Two sliding doors run on this upright. Datum: floor under the robot's middle, x right, y to the rear.

- Ends: floor at z 266, roof at z 958; M5 at x 172, y −159.5 and −38.5.
- Door A: face x 171, rail y −139, shaft y −112. Door B: face x 178, rail y −84, shaft y −56.
- Rails: 12 wide, M3 every 100 from z 462.5. M4 stop pins on their lines at z 442.3 and 782.7.
- Shaft bearings: 16 across, flanged, z 588, up to 120 N.
- Idler screw heads above the shafts: 9 across, z 928, adjustable by 2 each way.
- End switches on the rail lines, M3 16 apart: A z 404 and 913, B z 345 and 913.
- Shelves: M4 from outside, y −128 and −38.5, z 295 and 615.
- Panel studs, M4: y −129, z 332; y −38.5, z 520 and 760.

Compartment wall at x 166, outer panel at x 197. 3,000 a year.

Almost everything on this post lies on two long parallel faces, so I put them into one extruded profile of 6063-T6, sawn to 692 mm. Drilling, reaming and tapping follow in a jig, then anodising, with the bearing seats plugged: a layer of 10 µm would close them by about 0.01 mm, and double their press.

The profile is a 4.5 mm web with a step of 7 mm between the faces at x 171 and 178. A rib 1.5 high runs beside each rail's place. The rails are pushed against these ribs, which makes them straight and parallel without measuring.

Both long edges thicken to ports about 11 mm square, which take the M5 threads, 14 deep, at each end. They also stiffen the web. The rear inner edge has R2, so that shelves slide in past it.

The bearings sit in seats reamed to 15.99 for a light press. At 120 N over 16 × 4 mm, the pressure is only 2 MPa. The holes for the idler heads are 13 across: 9 plus 2 each way.

The model, in CadQuery:

```python
"""Right front post."""

import math
import cadquery as cq

SIDES = (1, -1)  # right, left
WALL = 3.0  # shells, cap, panels, upper door, liners
LEAD_IN = 0.4
CLEAR = {2.5: 2.9, 3: 3.4, 3.5: 3.9, 4: 4.5, 5: 5.5, 6: 6.6, 8: 9.0}
RUN_OUT = {5: 3, 6: 3, 8: 4}  # drilled below a blind thread
TRAVEL = 285
STEEL = 3.0
TOWER_FLOOR_Z = 263
TOWER_FLOOR_TOP = TOWER_FLOOR_Z + STEEL
POST_X, POST_WEB, POST_STEP, PORT_D, PORT_THREAD = 166.5, 4.5, 7, 11, 14
POST_Y, POST_STEP_Y = (-165, -33), -100
PORTS = [(POST_X + PORT_D / 2, POST_Y[0] + PORT_D / 2), (POST_X + PORT_D / 2, POST_Y[1] - PORT_D / 2)]
POST_LENGTH = 692
ROOF_Z = TOWER_FLOOR_TOP + POST_LENGTH
ROOMS = {"lower": (310, 235), "upper": (630, 315)}  # floor, height
SHELF_Z = [floor - WALL for floor, height in ROOMS.values()]
SHELF_SCREW_DROP = 12
POST_LEAD_IN = 2
SHELF_SCREW_Y = (-128, PORTS[1][1])
PANEL_STUDS = {POST_X + POST_WEB: [(-129, 332)], POST_X + POST_WEB + POST_STEP: [(PORTS[1][1], z) for z in (520, 760)]}  # (y, z), by the x of their seats
RAIL, RAIL_Z, RAIL_PITCH = (12, 8, 330), 447.5, 25  # MGN12
CARRIAGE = (27, 13, 45.4)
RAIL_BUFFER = 10
RAIL_DATUM = (1.5, 2)  # the rib of the post that a rail lies against
RAIL_HOLES = [RAIL_Z + 15 + RAIL_PITCH * k for k in range(13)]
RAIL_SCREW_Z = RAIL_HOLES[::4]
SHAFT_Z = 588
BEARING_D = 16
BELT_CENTRES = 340
IDLER_Z = SHAFT_Z + BELT_CENTRES
BEARING_SEAT = BEARING_D - 0.01  # M7 for an F688
IDLER_HEAD = 9
TAKE_UP = 2
SENSOR_HOLES = 16


class Door:
    """Where the parts of one door's drive lie on the right post, with the door shut."""

    def __init__(self, step, rail_y, belt_y, sensor_z):
        self.seat_x = POST_X + POST_WEB + step
        self.rail_y, self.belt_y, self.sensor_z = rail_y, belt_y, sensor_z


LOW_CARRIAGE_Z = RAIL_Z + (RAIL[2] - TRAVEL) / 2
LOWER = Door(0, -139, -112, (404, 913))
UPPER = Door(POST_STEP, -84, -56, (345, 913))
DOORS = (LOWER, UPPER)


def tan(degrees):
    return math.tan(math.radians(degrees))


def drill(thread, depth):
    """Blind tapped hole, down from the origin: the thread, and the drill's run-out and point below it."""
    core, more = {5: 4.2, 6: 5, 8: 6.8}[thread], RUN_OUT[thread]
    return (
        cq.Workplane("XZ")
        .polyline([
            (0, 0),
            (thread / 2, 0),
            (thread / 2, -depth),
            (core / 2, -depth),
            (core / 2, -depth - more),
            (0, -depth - more - core / 2 / tan(59)),
        ])
        .close()
        .revolve(360, (0, 0), (0, 1))
    )


def front_post_section():
    """The lower door's rail and belt lie on the front web, the upper door's on the stepped one behind it."""
    def datum(door):
        x, y = door.seat_x + RAIL_DATUM[0], door.rail_y - RAIL[0] / 2
        return [(door.seat_x, y, 0), (x, y, 0.5), (x, y - RAIL_DATUM[1], 0.5), (door.seat_x, y - RAIL_DATUM[1], 0.5)]
    (y0, y1), inner = POST_Y, UPPER.seat_x - POST_WEB
    return [(POST_X, y0, 1), (POST_X, POST_STEP_Y + POST_WEB, 1), (inner, POST_STEP_Y + POST_WEB, 1), (inner, y1 - PORT_D, 1), (POST_X, y1 - PORT_D, 1), (POST_X, y1, POST_LEAD_IN), (UPPER.seat_x, y1, 1), *datum(UPPER),
            (UPPER.seat_x, POST_STEP_Y, 1), (LOWER.seat_x, POST_STEP_Y, 1), *datum(LOWER), (LOWER.seat_x, y0 + PORT_D, 1), (POST_X + PORT_D, y0 + PORT_D, 1), (POST_X + PORT_D, y0, 1)]


def rail_buffers(door):
    """(y, z) of the stop pins that the carriage meets at the top and at the foot of its travel."""
    reach = (CARRIAGE[2] + RAIL_BUFFER) / 2
    return [(door.rail_y, LOW_CARRIAGE_Z + TRAVEL + reach), (door.rail_y, LOW_CARRIAGE_Z - reach)]


def sensor_screws(door):
    return [(door.rail_y, z + v * SENSOR_HOLES / 2) for z in door.sensor_z for v in SIDES]


def shelf_screws(y):
    return [(y, z - SHELF_SCREW_DROP) for z in SHELF_Z]


def front_post_holes():
    """(points, x of the face, diameter, depth) of the holes across the post."""
    rows = []
    for door, y in zip(DOORS, SHELF_SCREW_Y):
        x, small = door.seat_x, [(door.rail_y, z) for z in RAIL_SCREW_Z] + sensor_screws(door)
        rows += [(small, x, 3, POST_WEB), (rail_buffers(door), x, 4, POST_WEB), ([(door.belt_y, IDLER_Z)], x, IDLER_HEAD + 2 * TAKE_UP, POST_WEB), (shelf_screws(y), x, CLEAR[4], x - POST_X), (PANEL_STUDS[x], x, 4, x - POST_X)]
    return rows


def make_front_post():
    section = front_post_section()
    post = (
        cq.Workplane("XY", origin=(0, 0, TOWER_FLOOR_TOP))
        .polyline([(x, y) for x, y, radius in section])
        .close()
        .extrude(POST_LENGTH)
    )
    middle = TOWER_FLOOR_TOP + POST_LENGTH / 2
    for x, y, radius in section:
        if radius:
            post = post.edges(cq.selectors.NearestToPointSelector((x, y, middle))).fillet(radius)

    port = drill(5, PORT_THREAD)
    for x, y in PORTS:
        post = post.cut(port.translate((x, y, ROOF_Z)))
        post = post.cut(port.mirror("XY").translate((x, y, TOWER_FLOOR_TOP)))

    for points, x, d, depth in front_post_holes():
        side = cq.Workplane("YZ", origin=(x, 0, 0))
        post = post.copyWorkplane(side).pushPoints(points).hole(d, depth)

    for door in DOORS:
        side = cq.Workplane("YZ", origin=(door.seat_x, 0, 0))
        post = (
            post.copyWorkplane(side)
            .pushPoints([(door.belt_y, SHAFT_Z)])
            .cskHole(BEARING_SEAT, BEARING_D + 2 * LEAD_IN, 90, POST_WEB)
        )
    return post


result = make_front_post()
```
